- The operator turns it to set the water flow of a needle valve on a lab instrument.
- Datum: the valve body's top face, on which a 2 mm scale plate lies.
- Valve stem: 5.95 mm in diameter, ending 17 mm above the datum, with a flat 0.8 mm deep on its upper 8 mm.
- The valve's panel nut, 16 mm across flats, reaches up to 7 mm.
- A scale is engraved on the plate, with ticks from 12 to 20 mm from the stem's axis. They must stay visible.
- Torque: up to 40 N mm, over 270 degrees.
- Wet fingers and wiping with ethanol.
- One per instrument, 40 a year.

Torque and the scale set the diameter. At 20 mm, two fingers need 40 / 20 = 2 N each, and the rim stays 2 mm inside the ticks.

It is turned from 6061 bar and anodised, which stands ethanol; at 40 a year a mould wouldn't pay. The underside sits 0.5 mm above the nut, so the knob doesn't rub.

A 6 mm blind bore, 10 mm deep, takes 9.5 mm of the stem and leaves a closed top. An M4 set screw, 5 mm above the underside, bears on the stem's flat, so the torque doesn't rest on friction alone. The wall there is 7 mm thick, enough for a short screw to sit below the surface.

The height is 14 mm, and a 1 mm chamfer takes the edge off the top. The screw's hole alone wouldn't do as a mark to read against the scale: it can't be seen from above, and over at least 90 of the 270 degrees it faces away from the operator. So the top has an engraved line, 0.5 mm wide and 0.3 mm deep, from the middle to the rim above the screw's hole. The closed top is 4 mm thick, and keeps 3.7 mm under the line.

The model, in FreeCAD:

```python
"""Dial knob. The origin is the middle of its underside, 7.5 mm above the valve body's top face."""

import FreeCAD as App
import Part
from FreeCAD import Vector

RIGHT = Vector(1, 0, 0)

body = Part.makeCylinder(20 / 2, 13)
rim = Part.makeCone(20 / 2, 18 / 2, 1, Vector(0, 0, 13))
bore = Part.makeCylinder(6 / 2, 10)

# The cross hole starts 1 mm outside the knob and ends inside the bore
hole = Part.makeCylinder(4 / 2, 11, Vector(-11, 0, 5), RIGHT)

# The pointer line runs from the middle out over the rim, above the cross hole
line = Part.makeBox(11, 0.5, 1, Vector(-11, -0.5 / 2, 14 - 0.3))

result = body.fuse(rim).cut(bore).cut(hole).cut(line)
Part.show(result)
```
